Design the foot that carries a robot arm's base joint, one per arm, 1000 a year. Datum: its underside, z = 0, on the arm's axis.

Below is a flat plate with M8 threads on a 170 mm circle at 45°, 135° and so on, and two 8 mm dowels standing 8 mm proud at x = ±66. Above, at z = 37.3, the joint brings a spigot 111.9 mm across and 8 mm long, and ten M6 bolts on radius 64, at 18° and every 36°, the first moved on to 23°. An M5 locking screw enters radially at 0°, 4.5 mm under that face.

An 11 mm cable comes in at the side through an M20 x 1.5 gland with a 30 mm seat. Its earth core needs an M4 screw inside. The underside is closed by a 1.5 mm sheet disc. Brake stops bring 444 N m. Splashes reach it.

A drum of 150 mm with a 112 mm bore leaves a 19 mm wall, enough for the M6 ring on radius 64. It is turned from 6061-T6, then milled to leave four ears, 12 mm high and blended with 9 mm radii.

Tilting toward one ear pulls the M8 opposite with at most 444/0.170 = 2.6 kN. One dowel sits in an 8.02 mm hole. The other has a radial slot, 8.05 x 9.05 mm, so the spacing of the holes needn't be exact while the foot is still clocked.

The gland stands at 108°, midway between the bolts at 90° and 126°. Their holes reach down to z = 22.3 and the gland's up to 27, so they would meet if it stood under a bolt. Its seat lies 1.6 mm deep in the round drum, at radius 73.4: 1 mm would leave a flat only 24.4 mm wide, where the gland needs 30 to seal against splashes, and 1.6 mm gives 30.8 mm.

Inside, a ledge 4.5 mm thick takes the disc's M3 screws and the earth screw. A recess 4 mm deep keeps disc and screw heads above the plate.

The part in FreeCAD (millimetres):

```python
"""Foot."""

import math
import FreeCAD as App
import Part
from FreeCAD import Vector

SHOULDER_HEIGHT = 127.3
CLOSE = 0.02
SLIP = 0.05
LEAD_IN = 0.4
DOWEL_FLOAT = 0.5  # one dowel of a pair locates in a hole; the other clocks in a slot, which is so much longer each way
PITCH = {3: 0.5, 4: 0.7, 5: 0.8, 6: 1, 8: 1.25, 10: 1.5, 20: 1.5}
RING_M, RING_N, RING_R, RING_BORE, RING_THICK = 6, 10, 64, 112, 11
RING_ALIGN, RING_ALIGN_SEAT, RING_SETBACK = 5, 72, 4.5
ODD_BOLT = 5  # one bolt stands so many degrees out of step, so a link goes on one way only
ALIGN_NOTCH = 10
LARGE_H = 90
FOOT_R, FOOT_HEIGHT = 75, SHOULDER_HEIGHT - LARGE_H
FOOT_BOLT_R, FOOT_HOLE, EAR_R, EAR_HEIGHT, EAR_BLEND = 85, 8.5, 10, 12, 9
DOWEL_D = 8
DOWEL_R = 66
DOWEL_DEPTH = 10
GLAND_ANGLE = 108
GLAND_Z = 17
GLAND_SEAT = 73.4  # so deep in the round drum that the gland's whole seat is flat
GLAND_M = 20
GLAND_POCKET, GLAND_THREAD = 30, 22
FOOT_COVER_R, FOOT_RECESS, FOOT_LEDGE, FOOT_LEDGE_R, FOOT_SCREW_R = 60, 4, 8.5, 46, 51
EARTH_ANGLE = 170

UP, DOWN = Vector(0, 0, 1), Vector(0, 0, -1)


def polar(r, angle, z=0):
    return Vector(r * math.cos(math.radians(angle)), r * math.sin(math.radians(angle)), z)


def circle_points(r, n, z=0):
    """n places on a circle, which straddle the x axis."""
    return [polar(r, (k + 0.5) * 360 / n, z) for k in range(n)]


def ring_angles():
    return [(k + 0.5) * 360 / RING_N + ODD_BOLT * (k == 0) for k in range(RING_N)]


def ring_points(z):
    return [polar(RING_R, angle, z) for angle in ring_angles()]


def revolved(profile):
    """A solid of revolution from corners (r, z), with its seam in line with an ear."""
    points = [polar(r, 45, z) for r, z in profile]
    face = Part.Face(Part.makePolygon(points + points[:1]))
    return face.revolve(Vector(0, 0, 0), UP, 360)


def tap_drill(m):
    return round(m - PITCH[m] + 0.01, 1)


def drill_depth(m, thread):
    return thread + 2 * PITCH[m]


def drill(points, direction, d, depth):
    """Holes that go from their points along a direction."""
    return [Part.makeCylinder(d / 2, depth, p, direction) for p in points]


def tap(points, direction, m, thread):
    return drill(points, direction, tap_drill(m), drill_depth(m, thread)) + drill(points, direction, m, thread)


def slot(a, b, direction, d, depth):
    """A slot with its end centres at a and b, which goes along a direction."""
    along = (b - a).normalize() * (d / 2)
    side = along.cross(direction)
    wire = Part.Wire([
        Part.LineSegment(a + side, b + side).toShape(),
        Part.Arc(b + side, b + along, b - side).toShape(),
        Part.LineSegment(b - side, a - side).toShape(),
        Part.Arc(a - side, a - along, a + side).toShape(),
    ])
    return Part.Face(wire).extrude(direction * depth)


def through(m, thick):
    """The tap runs two pitches past a wall."""
    return thick + 2 * PITCH[m]


def alignment_thread():
    """Through the ring's wall, and 3.1 mm on into its bore."""
    return through(RING_ALIGN, RING_ALIGN_SEAT - RING_BORE / 2 + 1.5)


def bolt_ring(z):
    """The tapped side of a seam, with the alignment screw's thread and notch."""
    seat = Vector(RING_ALIGN_SEAT, 0, z - RING_SETBACK)
    return (tap(ring_points(z), DOWN, RING_M, through(RING_M, RING_THICK))
            + drill([seat], Vector(-1, 0, 0), RING_ALIGN, alignment_thread())
            + [slot(seat, seat + Vector(0, 0, RING_SETBACK), Vector(1, 0, 0), 2 * RING_ALIGN, ALIGN_NOTCH)])


def foot_outline():
    """A round foot with four ears, blended into it."""
    blend_y = EAR_R + EAR_BLEND
    blend_x = math.sqrt((FOOT_R + EAR_BLEND) ** 2 - blend_y ** 2)
    centre = Vector(blend_x, -blend_y, 0)
    start = centre * (FOOT_R / (FOOT_R + EAR_BLEND))
    middle = centre + ((start - centre).normalize() + Vector(0, 1, 0)).normalize() * EAR_BLEND
    edges = []
    for angle in (45, 135, 225, 315):
        turn = App.Rotation(UP, angle)

        def at(x, y):
            return turn.multVec(Vector(x, y, 0))

        next_start = App.Rotation(UP, angle + 90).multVec(start)
        edges += [
            Part.Arc(at(start.x, start.y), at(middle.x, middle.y), at(blend_x, -EAR_R)).toShape(),
            Part.LineSegment(at(blend_x, -EAR_R), at(FOOT_BOLT_R, -EAR_R)).toShape(),
            Part.Arc(at(FOOT_BOLT_R, -EAR_R), at(FOOT_BOLT_R + EAR_R, 0), at(FOOT_BOLT_R, EAR_R)).toShape(),
            Part.LineSegment(at(FOOT_BOLT_R, EAR_R), at(blend_x, EAR_R)).toShape(),
            Part.Arc(at(blend_x, EAR_R), at(middle.x, -middle.y), at(start.x, -start.y)).toShape(),
            Part.Arc(at(start.x, -start.y), polar(FOOT_R, angle + 45), next_start).toShape(),
        ]
    return Part.Face(Part.Wire(edges))


def drum_profile():
    return [(0, EAR_HEIGHT), (FOOT_R, EAR_HEIGHT), (FOOT_R, FOOT_HEIGHT - LEAD_IN), (FOOT_R - LEAD_IN, FOOT_HEIGHT), (0, FOOT_HEIGHT)]


def hollow_profile():
    bore = RING_BORE / 2
    return [(0, 0), (FOOT_COVER_R + LEAD_IN, 0), (FOOT_COVER_R, LEAD_IN), (FOOT_COVER_R, FOOT_RECESS), (FOOT_LEDGE_R, FOOT_RECESS),
            (FOOT_LEDGE_R, FOOT_LEDGE - LEAD_IN), (FOOT_LEDGE_R + LEAD_IN, FOOT_LEDGE), (bore, FOOT_LEDGE),
            (bore, FOOT_HEIGHT - LEAD_IN), (bore + LEAD_IN, FOOT_HEIGHT), (0, FOOT_HEIGHT)]


DOWELS = [Vector(-DOWEL_R, 0, 0), Vector(DOWEL_R, 0, 0)]
COVER_SCREWS, EARTH_SCREW = circle_points(FOOT_SCREW_R, 4, FOOT_RECESS), polar(FOOT_SCREW_R, EARTH_ANGLE, FOOT_LEDGE)

foot = foot_outline().extrude(Vector(0, 0, EAR_HEIGHT))
foot = foot.fuse(revolved(drum_profile())).removeSplitter()
foot = foot.cut(revolved(hollow_profile()))

gland_in = polar(-1, GLAND_ANGLE)
dowel_float = Vector(DOWEL_FLOAT, 0, 0)
holes = drill(circle_points(FOOT_BOLT_R, 4, EAR_HEIGHT), DOWN, FOOT_HOLE, EAR_HEIGHT)
holes += bolt_ring(FOOT_HEIGHT)
holes += drill(COVER_SCREWS, UP, 3, FOOT_LEDGE - FOOT_RECESS)
holes += drill([EARTH_SCREW], DOWN, 4, FOOT_LEDGE - FOOT_RECESS)
holes += drill(DOWELS[:1], UP, DOWEL_D + CLOSE, DOWEL_DEPTH)
holes += drill(DOWELS[:1], UP, DOWEL_D - 0.2, DOWEL_DEPTH + 1)
holes += [slot(DOWELS[1] - dowel_float, DOWELS[1] + dowel_float, UP, DOWEL_D + SLIP, DOWEL_DEPTH)]
holes += drill([polar(GLAND_SEAT + 3, GLAND_ANGLE, GLAND_Z)], gland_in, GLAND_POCKET, 3)
holes += tap([polar(GLAND_SEAT, GLAND_ANGLE, GLAND_Z)], gland_in, GLAND_M, GLAND_THREAD)
for hole in holes:
    foot = foot.cut(hole)

result = foot
Part.show(result)
```
